- Floor of a small classroom robot. It carries the motors, battery, skid and floor sensors; 8 N in all, plus knocks against walls.
- Datum: deck centre, x forward, y left, mm. Length up to 220; the tyres' inner faces are at y ±65.5.
- Snap tabs 12.5 wide, from sheet of 3 ±8%, whose barbs catch 3.25 from the shoulder. Across the robot: (-7.75, ±51.3), (33.15, ±51.3), (92, 0). Fore and aft: (-52, ±38.5), (-84, 0). At the four corners: (±86.1, ±47.55), turned 60° from x, each facing its corner.
- Battery clip on y = 0, measured from x = -14.2: posts 3 wide centred at ±32.9, and sprung legs from ±37.4 to ±42.4 with outward barbs of 0.8.
- Sensor plugs stand up through x 69 to 83, y ±25, and are plugged by hand.
- 3,000 a year, used indoors.

Everything here is a hole in a plate, and the barbs set the plate at 3 mm. Laser-cut ABS sheet gives that without a tool, and is tough enough for knocks.

The outline is 196 x 126 mm, which leaves 2.5 mm to each tyre. The corners are cut parallel to the corner tabs, with legs of 14.8 and 25.7 mm. The tab slots are 12.7 x 3.25 mm, so the thickest sheet, 3.24, still enters.

The leg slots are 6.1 mm long and end 0.1 mm outside the legs. The barbs catch by 0.7 mm, and there is 1 mm on the inner side for the legs to spring into.

A front window of 50 x 53 mm, bulging to 62.6 mm wide, clears the sensor plugs and lets fingers reach them. It leaves a web of only 1.9 mm behind the front slot, one of the deck's weak places.

The part in build123d (millimetres):

```python
"""Lower deck."""

import math
from build123d import *

SHEET = 3  # grained ABS, for every flat piece
SLOT_L = 12.7
SLOT_W = SHEET + 0.25  # the sheet varies by 8%
TAB_W = SLOT_L - 0.2
PLAY = 0.3  # round a bought part or a board
DECK_L, DECK_W = 196, 126
CORNER_ANGLE = 30
CORNER_Y = 25.7
CORNER_X = CORNER_Y * math.tan(math.radians(CORNER_ANGLE))
END_SLOT_X = 92
NOSE_WINDOW_X = 63.5
NOSE_WINDOW = (50, 53)
NOSE_BULGE, NOSE_BULGE_R = 4.8, 21.5
STRUT_INSET = 5.2  # from the cut corner to the middle of the sheet
STRUT_X = (DECK_L - CORNER_X) / 2 - STRUT_INSET * math.cos(math.radians(CORNER_ANGLE))
STRUT_Y = (DECK_W - CORNER_Y) / 2 - STRUT_INSET * math.sin(math.radians(CORNER_ANGLE))
AXLE_X, MOTOR_Y = 20.2, 51.3
BOX_FRONT = 11.3
BOX_REAR = -26.3
CAN_MOUNT_X = AXLE_X + BOX_REAR - (PLAY + SHEET) / 2
TAB_MOUNT_X = AXLE_X + BOX_FRONT + (PLAY + SHEET) / 2
ENCODER_X = -52
ENCODER_Y = 38.5
HOLDER_X = -14.2
HOLDER = (62.5, 57.3, 16)
POST_W = 3
LEG_GAP = 3
LEG_W = 5
LEG_BARB = 0.8
POST_X = (HOLDER[0] + PLAY) / 2  # inner faces of the battery clip's posts and, in the next line, of its legs
LEG_X = POST_X + POST_W + LEG_GAP
LEG_SLOT = LEG_W + LEG_BARB + PLAY
SKID_X = -84
SIDES = (1, -1)  # left, right
STRUTS = [(i * STRUT_X, j * STRUT_Y, i * j * (CORNER_ANGLE - 90)) for i in SIDES for j in SIDES]
CAN_MOUNTS = [(CAN_MOUNT_X, side * MOTOR_Y, side * 90) for side in SIDES]
TAB_MOUNTS = [(TAB_MOUNT_X, side * MOTOR_Y, side * 90) for side in SIDES]
ENCODER_MOUNTS = [(ENCODER_X, side * ENCODER_Y, 0) for side in SIDES]
FRONT_SLOT = (END_SLOT_X, 0, 90)
SKID_SLOT = (SKID_X, 0, 0)


def spot(x, y, heading, z=0):
    return Location((x, y, z), (0, 0, heading))


def deck_blank(more_slots):
    """The eight-sided outline with the slots for the corner, motor and front tabs, and for more_slots."""
    x, y = DECK_L / 2, DECK_W / 2
    with BuildSketch() as sketch:
        Polygon((0, -y), (x - CORNER_X, -y), (x, CORNER_Y - y), (x, y - CORNER_Y), (x - CORNER_X, y), (0, y), align=None)
        mirror(about=Plane.YZ)
        with Locations(*[spot(*slot) for slot in [*STRUTS, *CAN_MOUNTS, *TAB_MOUNTS, FRONT_SLOT, *more_slots]]):
            Rectangle(SLOT_L, SLOT_W, mode=Mode.SUBTRACT)
    return sketch.sketch


with BuildPart() as deck:
    with BuildSketch():
        add(deck_blank([*ENCODER_MOUNTS, SKID_SLOT]))
        with Locations((NOSE_WINDOW_X, 0)):
            Rectangle(*NOSE_WINDOW, mode=Mode.SUBTRACT)
            with GridLocations(0, NOSE_WINDOW[1] + 2 * (NOSE_BULGE - NOSE_BULGE_R), 1, 2):
                Circle(NOSE_BULGE_R, mode=Mode.SUBTRACT)
        with Locations((HOLDER_X, 0)):  # for the battery clip's posts and legs
            with GridLocations(2 * POST_X + POST_W, 0, 2, 1):
                Rectangle(POST_W + PLAY, SLOT_W, mode=Mode.SUBTRACT)
            with GridLocations(2 * (LEG_X + LEG_W) + SLOT_L - TAB_W - LEG_SLOT, 0, 2, 1):
                Rectangle(LEG_SLOT, SLOT_W, mode=Mode.SUBTRACT)
    extrude(amount=SHEET)

result = deck.part
```
